Between the round deck and the lid of a flameproof hull, a ring must lift the lid clear of terminals that reach up to the deck's top face. The deck is 580 mm across, with a bore of 472 mm, 16 mm deep, a seal groove from a radius of 248.5 mm outward, and twelve M6 threads on a 560 mm circle. The lid is 540 mm across with a plug of 459.9 mm that hangs 34 mm down, and its 36 M8 screws on a 520 mm circle pass through the ring into the deck. Gas group IIC asks for a flame path of 25 mm at both joints, proof pressure is 15 bar, and the ring must stay in place with the lid off. At 60 a year, one pattern can be paid for, but not much wasted metal.

A height of 46 mm leaves 12 mm between the lid's plug and the terminals. The bore is 460 mm, for 0.1 mm of play on the plug.

Below, a 15 mm spigot enters the deck. With chamfers off, 13.5 mm of spigot and 12 mm of flat face make a path of 25.5 mm. The deck's bore is 1 mm deeper, so the ring seats on its face.

Cut from plate, this ring of about 9 kg would start as a 55 kg square. It is therefore sand-cast in A356, with stock all over, and milled on both sides. Hoop stress is only 1.5 × 230 / 31 = 11 MPa beside the 9 mm holes for the lid's screws.

A 13 mm flange out to 580 mm takes the twelve M6 screws, which hold the ring when the lid is off, and four jacking threads push it off square. The lid's O-ring groove is cut in the top.

The model, in CadQuery:

```python
"""Turret."""

import cadquery as cq

CLEAR = {3: 3.4, 4: 4.5, 5: 5.5, 6: 6.6, 8: 9, 12: 13}
COUNTERBORE = {4: (8, 4.5), 6: (11, 6.5), 8: (15, 8.5)}  # diameter, depth
GROOVE_W = 4
GROOVE_DEEP = 2.3
FLAME_GAP = 0.1  # on the diameter of the covers' spigots, IEC 60079-1 group IIC
LEAD_IN, EDGE = 1, 0.5
DECK_R = 290
DECK_SEAT_R = 236
SPIGOT = 15  # with the flat face up to the O-ring, a flame path over 25 long
TURRET_R, TURRET_H, TURRET_FLANGE, TURRET_FILLET = 270, 46, 13, 2.3
TURRET_BORE_R, TURRET_GROOVE_R = 230, 240
TURRET_SCREWS, TURRET_SCREW_R = 12, 280  # they keep the turret on while the lid is off
LID_SCREWS, LID_SCREW_R = 36, 260  # they run through the turret into the deck, and clamp both joints

spigot_r = DECK_SEAT_R - FLAME_GAP / 2
flange_top = cq.Workplane("XY", origin=(0, 0, TURRET_FLANGE))
turret_top = cq.Workplane("XY", origin=(0, 0, TURRET_H))

turret = (
    cq.Workplane("XZ")
    .moveTo(TURRET_BORE_R, -SPIGOT)
    .lineTo(spigot_r - LEAD_IN, -SPIGOT)
    .lineTo(spigot_r, -SPIGOT + LEAD_IN)
    .lineTo(spigot_r, 0)
    .lineTo(DECK_R - EDGE, 0)
    .lineTo(DECK_R, EDGE)
    .lineTo(DECK_R, TURRET_FLANGE - EDGE)
    .lineTo(DECK_R - EDGE, TURRET_FLANGE)
    .lineTo(TURRET_R + TURRET_FILLET, TURRET_FLANGE)
    .tangentArcPoint((TURRET_R, TURRET_FLANGE + TURRET_FILLET), relative=False)
    .lineTo(TURRET_R, TURRET_H - EDGE)
    .lineTo(TURRET_R - EDGE, TURRET_H)
    .lineTo(TURRET_BORE_R + EDGE, TURRET_H)
    .lineTo(TURRET_BORE_R, TURRET_H - EDGE)
    .close()
    .revolve(360, (0, 0, 0), (0, 1, 0))
)

# O-ring groove
turret = (
    turret.copyWorkplane(turret_top)
    .circle(TURRET_GROOVE_R + GROOVE_W / 2)
    .circle(TURRET_GROOVE_R - GROOVE_W / 2)
    .cutBlind(-GROOVE_DEEP)
)

turret = (
    turret.copyWorkplane(flange_top)
    .polarArray(TURRET_SCREW_R, 180 / TURRET_SCREWS, 360, TURRET_SCREWS)
    .cboreHole(CLEAR[6], *COUNTERBORE[6])
)
turret = (  # threads for screws that push it off square
    turret.copyWorkplane(flange_top)
    .polarArray(TURRET_SCREW_R, 0, 360, 4)
    .hole(6)
)

# break the mouths of the holes in the flange
turret = (
    turret.edges("%CIRCLE")
    .filter(lambda e: e.radius() < 10 and abs(e.Center().z - TURRET_FLANGE) < 1e-3)
    .chamfer(EDGE)
)

turret = (
    turret.copyWorkplane(turret_top)
    .polarArray(LID_SCREW_R, 180 / LID_SCREWS, 360, LID_SCREWS)
    .hole(CLEAR[8])
)

result = turret
```
